A 100 A fuse latches through this lever: while the link is whole it holds a nose up in a spring notch, and when the link melts it lets the nose drop. Datum: its 3.7 mm pivot pin, whose far end is a 2.8 mm tenon, peened over the ear.

- The notch fits a round of 4.5 mm radius, 35 wide, centred 33 mm behind the pin and 25 above. Its rear wall is 75 degrees steep, and its top falls 12 degrees to the front, so it presses with 42 N down and 12 degrees to the rear.
- The fuse tube leans 18 degrees forward. Along and across the tube: its axis is 58 mm in front of the pin, its rim 13 above, its outside 28 and its bore 13.
- The pin's carrier is 15 mm wide, with a top edge square to the tube, 10 above the pin, as the stop.
- The link's tail is bare strand, 3.6 mm thick. It leaves the bore, must not chafe on the rim, and is clamped by an M6 screw.
- Outdoors; 30,000 a year.

It conducts, pivots and latches, so I take 2.5 mm C260 brass, ductile enough for tight curls, and stamp it in a progressive die. The web between the ears is 12 mm wide, which gives 30 mm² for 100 A. Silver goes on nose and pad.

The rear end rises and curls into the 35 mm wide nose. The front is a pad, square to the tube, that rests on the carrier's top edge as the stop. It is 30 mm wide, to take the tail looped round the screw, and has an 8 mm hole for a threaded bush. From the pad a horn rises and curls over the rim, leading the tail into the bore on a smooth bend.

The notch's slanting push acts 37.5 mm from the pin. The tail pulls about 53 mm from the pin, so about 30 N in the link balances the notch's 42 N. Two ears, 16 mm apart inside, straddle the carrier with 0.5 mm of play a side.

CAD program (FreeCAD, mm):

```python
"""Upper contact. A lever: the link holds its horn down, and so its nose up in the notch."""

import math

import FreeCAD as App
import Part
from FreeCAD import Vector

notch_rear = 75
lean = 18
clamp_t = 2
clamp_h = 32
upper_gap = 11
upper_clamp_z = 231
latch = Vector(-58, 253, 0)
pin_hole = 4
tenon_hole = 3
contact_t, contact_r, ear_play = 2.5, 2, 0.5
nose, nose_w, nose_return, arm_web_z, ear_x0, ear_x1 = Vector(-33, 25, 0), 35, 7, 8.5, -21, 7
link_pad_x = 23
link_pad_r = 15
horn_x, horn_rise, horn_l, horn_turn, horn_r = 13, 32, 8, 90, 1.5 * contact_t  # the horn leads the tail from the pad over the rim into the bore
bush_neck = 8
nose_r = contact_r + contact_t
upper_web = upper_gap + 2 * (clamp_t + ear_play - contact_r)
upper_grip = upper_web + 2 * nose_r


def polar(start, length, angle):
    a = math.radians(angle)
    return start + Vector(length * math.cos(a), length * math.sin(a), 0)


link_pad_z = upper_clamp_z + clamp_h + contact_t / 2 - latch.y
link_pad = App.Placement(Vector(), App.Rotation(Vector(0, 1, 0), lean)) * App.Placement(Vector(link_pad_x, 0, link_pad_z), App.Rotation())


def outline(*corners):
    """A face through corners (x, y, radius)."""
    points = [Vector(x, y, 0) for x, y, r in corners]
    arcs, ends = [], []
    for i, (x, y, r) in enumerate(corners):
        p = points[i]
        if not r:
            arcs.append(None)
            ends.append((p, p))
            continue
        u = (points[i - 1] - p).normalize()
        v = (points[(i + 1) % len(points)] - p).normalize()
        half = u.getAngle(v) / 2
        middle = p + (u + v).normalize() * (r / math.sin(half) - r)
        a, b = p + u * (r / math.tan(half)), p + v * (r / math.tan(half))
        arcs.append(Part.Arc(a, middle, b).toShape())
        ends.append((a, b))
    edges = []
    for i, arc in enumerate(arcs):
        edges.append(Part.makeLine(ends[i - 1][1], ends[i][0]))
        if arc:
            edges.append(arc)
    return Part.Face(Part.Wire(edges))


def sheet(start, angle, steps, width):
    """A bent sheet in XZ, its middle along lines (length, 0) and bends (radius, turn)."""
    def across():
        return Part.makeLine(polar(start, contact_t / 2, angle + 90), polar(start, -contact_t / 2, angle + 90))

    first, left, right = across(), [], []
    for size, turn in steps:
        if turn:
            r = math.copysign(size, turn)
            centre = polar(start, r, angle + 90)
            for side, offset in ((left, contact_t / 2), (right, -contact_t / 2)):
                points = [polar(centre, offset - r, angle + 90 + a) for a in (0, turn / 2, turn)]
                side.append(Part.Arc(*points).toShape())
            angle += turn
            start = polar(centre, -r, angle + 90)
        else:
            end = polar(start, size, angle)
            for side, offset in ((left, contact_t / 2), (right, -contact_t / 2)):
                side.append(Part.makeLine(polar(start, offset, angle + 90), polar(end, offset, angle + 90)))
            start = end
    face = Part.Face(Part.Wire([first] + left + [across()] + right[::-1]))
    solid = face.translated(Vector(0, 0, -width / 2)).extrude(Vector(0, 0, width))
    return solid.transformed(App.Placement(Vector(), App.Rotation(Vector(1, 0, 0), 90)).toMatrix())


screw, leg_x, under = Vector(link_pad.Base.x, link_pad.Base.z, 0), nose.x + nose_r - contact_t / 2, arm_web_z - contact_t / 2
kink = polar(screw, (arm_web_z - screw.y) / math.sin(math.radians(lean)), 180 - lean)
neck, ear_l = 1.5 - (screw - kink).Length, ear_x1 - ear_x0
side = [(2 * nose.x, nose_w / 2, 0), (ear_x0 - contact_t, nose_w / 2, 0), (ear_x0 - contact_t, upper_web / 2, 0), (2 * screw.x, upper_web / 2, 0)]
pad = [(neck, -upper_web / 2, 0), (-6, -link_pad_r, 10), (8, -link_pad_r, 10), (horn_x - 0.5, -upper_web / 2, 0)]

# web, crest and nose return
web_r = contact_r + contact_t / 2
kink_l = web_r * math.tan(math.radians(lean / 2))
web = sheet(screw, 180 - lean, [
    ((screw - kink).Length - kink_l, 0),
    (web_r, lean),
    (kink.x - leg_x - kink_l - web_r, 0),
    (web_r, -90),
    (nose.y - arm_web_z - web_r, 0),
    (nose_r - contact_t / 2, 90 + notch_rear),
    (nose_return, 0),
], nose_w)
plan = outline(*side, *[(x, -y, r) for x, y, r in reversed(side)])
web = web.common(plan.translated(Vector(0, 0, -2 * nose.y)).extrude(Vector(0, 0, 4 * nose.y)))

# link pad
plate = outline(*pad, *[(x, -y, r) for x, y, r in reversed(pad)])
plate = plate.translated(Vector(0, 0, -contact_t / 2)).extrude(Vector(0, 0, contact_t))
plate = plate.transformed(link_pad.toMatrix())

# horn
horn = sheet(Vector(), 0, [(horn_x, 0), (horn_r, horn_rise), (horn_l, 0), (horn_r, -horn_turn)], upper_web)
horn = horn.transformed(link_pad.toMatrix())

# ear, bent down from the web's edge
ear = outline((0, 0, 0), (ear_l, 0, 0), (ear_l, 15, 6.5), (0, 2, 1)).extrude(Vector(0, 0, -contact_t))
ear = ear.cut(Part.makeCylinder(tenon_hole / 2, 3 * contact_t, Vector(-ear_x0, under - contact_r, -2 * contact_t)))
ear = ear.transformed(App.Placement(
    Vector(ear_x0, -upper_web / 2 - contact_r, under - contact_r), App.Rotation(Vector(1, 0, 0), -90)).toMatrix())
edge = Part.Face(Part.makePolygon([Vector(x, -upper_web / 2, z) for x, z in (
    (ear_x0, under), (ear_x1, under), (ear_x1, under + contact_t), (ear_x0, under + contact_t), (ear_x0, under))]))
bend = edge.revolve(Vector(ear_x0, -upper_web / 2, under - contact_r), Vector(1, 0, 0), 90)
flange = bend.fuse(ear)

part = web.multiFuse([plate, horn, flange, flange.mirror(Vector(), Vector(0, 1, 0))]).removeSplitter()

# holes for the bush and, in one ear, the pin
bush = Part.makeCylinder(bush_neck / 2, 2 * contact_t, Vector(0, 0, -contact_t))
part = part.cut(bush.transformed(link_pad.toMatrix()))
part = part.cut(Part.makeCylinder(pin_hole / 2, contact_t, Vector(0, -upper_grip / 2, 0), Vector(0, 1, 0)))

result = part
Part.show(result)
```
